- Cools a router spindle: draws air in through a grille behind it and throws it outward, about 25 m³/h against 600 Pa.
- Sits on the shaft's tail, 7.99 mm with two flats 7 mm apart, and turns with it at up to 24,000 rpm.
- Datum: the face of the nut that it rests on, 14.8 mm across; distances run rearward. The tail ends at 7.5.
- A 17 mm steel disc clamps it from behind. The disc's 2.5 mm deep recess must slip at least 1 mm over the tail without bottoming.
- Still parts: a wall at -4, the grille at 18.2 with a 35 mm opening, and cover pillars 22.4 mm or more from the axis.
- 3,000 pieces a year.

Seven thin blades on a disc would be slow to machine, so the fan is moulded in glass-filled nylon. The blades are straight and radial and draw directly out of the mould. They taper from 1.6 mm at the disc to about 1.1 mm at the top.

At 42 mm across, the rim runs at 53 m/s. The ideal pressure is 1.2 x 53² = 3.4 kPa, so 600 Pa leaves much room for losses. The rim clears the pillars by more than 1 mm.

The blades reach 16.5 mm from the nut's face outside and slope down to 5.5 mm near the hub. That opens a throat behind the grille and makes room for the clamping disc.

The hub is 6 mm long, which leaves 1.5 mm of tail for the disc's recess. The flatted bore is drafted and widens toward the nut, so it starts easily and fits closest at the disc's end, with 0.05 mm across the flats.

CAD program (FreeCAD, mm):

```python
"""Fan."""

from math import radians, tan

import FreeCAD as App
import Part
from FreeCAD import Vector

EDGE = 0.5
DISC_D = 17
TAIL_D = 8
TAIL_AF = 7
FAN_D, FAN_T, HUB_D, HUB_L, HUB_PLAY, BORE_DRAFT = 42, 2, 12.5, 6, 0.05, 0.6
BLADES, BLADE_T, BLADE_TOP, BLADE_EYE = 7, 1.6, 16.5, 31
AXIS = Vector(0, 0, 1)


def slope(angle):
    return tan(radians(angle))


def turned(outline):
    # The seam is on the -x side, between two blades.
    points = [Vector(-d / 2, 0, z) for d, z in outline]
    section = Part.Face(Part.makePolygon(points + points[:1]))
    return section.revolve(Vector(0, 0, 0), AXIS, 360)


def tapered_bar(x, z, length, width, height, taper):
    """Bar along x whose sides lean inward by the taper angle."""
    low = width / 2
    high = low - height * slope(taper)
    points = [Vector(x, -low, z), Vector(x, low, z), Vector(x, high, z + height), Vector(x, -high, z + height)]
    return Part.Face(Part.makePolygon(points + points[:1])).extrude(Vector(length, 0, 0))


# The blades are low behind the grille's wide slots. The bore widens toward the side that goes on first.
rib = HUB_L - EDGE
blade = tapered_bar(TAIL_D / 2 + 1, FAN_T, FAN_D / 2, BLADE_T, BLADE_TOP, 1)
envelope = turned([(0, FAN_T), (FAN_D - 0.1, FAN_T), (FAN_D - 0.7, BLADE_TOP), (BLADE_EYE, BLADE_TOP),
                   (DISC_D + 2, rib), (0, rib)])
blades = [blade.rotated(Vector(0, 0, 0), AXIS, i * 360 / BLADES).common(envelope) for i in range(BLADES)]

disc = turned([(0, 0), (FAN_D, 0), (FAN_D - 0.1, FAN_T), (HUB_D, FAN_T), (HUB_D - 0.2, HUB_L), (0, HUB_L)])
fan = disc.multiFuse(blades).removeSplitter()

play = HUB_PLAY + 2 * HUB_L * slope(BORE_DRAFT)
bore_r = (TAIL_D + play) / 2
bore = Part.makeCone(bore_r, bore_r - HUB_L * slope(BORE_DRAFT), HUB_L)
bore.rotate(Vector(0, 0, 0), AXIS, 90)  # puts the seam where the flats cut it away
bore = bore.common(tapered_bar(-HUB_D / 2, 0, HUB_D, TAIL_AF + play, HUB_L, BORE_DRAFT))
fan = fan.cut(bore)

result = fan
Part.show(result)
```
